The rotor of a spin dryer is a cage of rails between two discs. This is the rear disc, which joins the cage to the drive.

Datum: the axis, y up with the rotor upright.
- Drive plate behind: flat face 90 diameter, on which the disc seats; pilot 35.96 diameter, 6 high; two M6 screws at x = ±31.
- Eight rails, 9.53 diameter, 223 long, 0.124 kg each: (±28.5, −69.5), (±41, −53), (±61, 30.5), (±45, 54). A like rod with a 0.026 kg sleeve, which begins at this disc's front face: (0, 34).
- Load: 0.6 kg, centred 6.5 below the axis. The rotor is balanced with it, and is never run empty; each disc corrects half.
- At 2,600 rpm a rail's end brings up to 345 N outward and 11 N m from its own mass; with the load in, up to 20 N m.
- It turns in a bowl of 280 bore.
- DI water to 82 °C. 150 a year.

Rails, rod and load together are heavy below the axis by about 8.2 kg mm, so this disc must correct some 4. I do it by removing metal, not by adding weights that could come loose. Five blind pockets, 18.5 mm wide and 4.5 deep, lie low in the rear face at 88 mm radius. They take out 3.9 kg mm. The rail holes give the rest; balancing trims what remains.

The disc is 316L, for hot DI water and for welding, 7.94 mm thick and 224 across, 28 mm clear of the bowl. The rails bend it with an estimated 30 MPa from their own mass, and with up to 55 MPa when the load is in (30 × 20 / 11); 316L yields at 170 MPa. The front is flat to 196 mm, so the pockets keep a full 3.4 mm floor, and beyond that it is bevelled to a 2.5 mm rim.

A laser-cut round is faced and bored 36 mm on the lathe, so that pilot and faces run true. The nine 9.6 mm holes go right through, which lets the rails be welded. The rod must be welded from behind, as its sleeve begins at the front face, and there the drive plate, 45 mm in radius, covers its hole, which reaches 38.8 mm from the axis: on a plain mouth, the bead would hold the disc off its seat. So the rear mouth of that hole has a chamfer of 1.5 mm at 45°, and the weld that fills it is ground flush.

The part in build123d (millimetres):

```python
"""Rotor back."""

import math
from build123d import *

CLEAR = {3: 3.4, 4: 4.5, 5: 5.5, 6: 6.6, 8: 9}  # clearance holes
Z = Vector(0, 0, 1)
PILOT_D = 36
ROTOR_D = 224
ROTOR_FLAT = 196
ROTOR_T = 7.94
ROTOR_RIM = 2.5
ROTOR_BOLT_R = 31
ROD_HOLE = 9.6
RETAINER_Y = 34
HALF_RAILS = [(28.5, -69.5, 70), (41, -53, 185), (61, 30.5, 195), (45, 54, 262)]  # x, y, and the way the rail's sloped front end faces, which this disc does not use
RAILS = HALF_RAILS + [(-x, y, 180 - a) for x, y, a in HALF_RAILS]
BALANCE_D, BALANCE_R, BALANCE_PITCH = 18.5, 88, 16
BACK_POCKETS = (5, 4.5)
LOW = (Align.CENTER, Align.CENTER, Align.MIN)


def aim(at, way, x=None):
    return Plane(origin=at, x_dir=x, z_dir=way).location


def polar(r, angle):
    return r * math.cos(math.radians(angle)), r * math.sin(math.radians(angle))


def circle_of(r, count, start=0):
    return [polar(r, start + 360 * k / count) for k in range(count)]


def at_z(z, points):
    return [(x, y, z) for x, y in points]


def drill(d, depth, mouths, way=-Z):
    with Locations(*[aim(p, way) for p in mouths]):
        Cylinder(d / 2, depth, align=LOW, mode=Mode.SUBTRACT)


def lead_in(d, wide, mouths, way=-Z, angle=45):
    """Chamfers the mouths of bores, at that angle to the axis."""
    with Locations(*[aim(p, way) for p in mouths]):
        Cone(d / 2 + wide, d / 2, wide / math.tan(math.radians(angle)), align=LOW, mode=Mode.SUBTRACT)


def outline(points, plane=Plane.XY):
    """A closed outline; a third number rounds that corner."""
    flat = [p[:2] for p in points]
    clockwise = sum(a[0] * b[1] - b[0] * a[1] for a, b in zip(flat, flat[1:] + flat[:1])) < 0
    with BuildSketch(plane) as sketch:
        Polygon(*(flat[::-1] if clockwise else flat), align=None)
        for p in points:
            if len(p) > 2 and p[2]:
                fillet(sketch.vertices().sort_by_distance((p[0], p[1], 0))[0], p[2])
    return sketch.sketch


def turn(*points, mode=Mode.ADD):
    """Revolves an outline of radii and heights about z."""
    revolve(outline(list(points), Plane.XZ), Axis.Z, mode=mode)


def balance_pockets(count):
    return [polar(BALANCE_R, 270 + (k - (count - 1) / 2) * BALANCE_PITCH) for k in range(count)]


def rotor_disc(pockets, depth):
    turn((0, 0), (ROTOR_D / 2, 0), (ROTOR_D / 2, ROTOR_RIM), (ROTOR_FLAT / 2, ROTOR_T), (0, ROTOR_T))
    drill(BALANCE_D, depth, at_z(0, balance_pockets(pockets)), Z)


with BuildPart() as part:
    rotor_disc(*BACK_POCKETS)
    drill(PILOT_D, ROTOR_T, [(0, 0, ROTOR_T)])
    lead_in(PILOT_D, 0.5, [(0, 0, 0)], Z)
    drill(CLEAR[6], ROTOR_T, at_z(ROTOR_T, circle_of(ROTOR_BOLT_R, 2)))
    drill(ROD_HOLE, ROTOR_T, [(x, y, ROTOR_T) for x, y, a in RAILS] + [(0, RETAINER_Y, ROTOR_T)])
    lead_in(ROD_HOLE, 1.5, [(0, RETAINER_Y, 0)], Z)  # for the rod's weld, ground flush under the drive plate

result = part.part
```
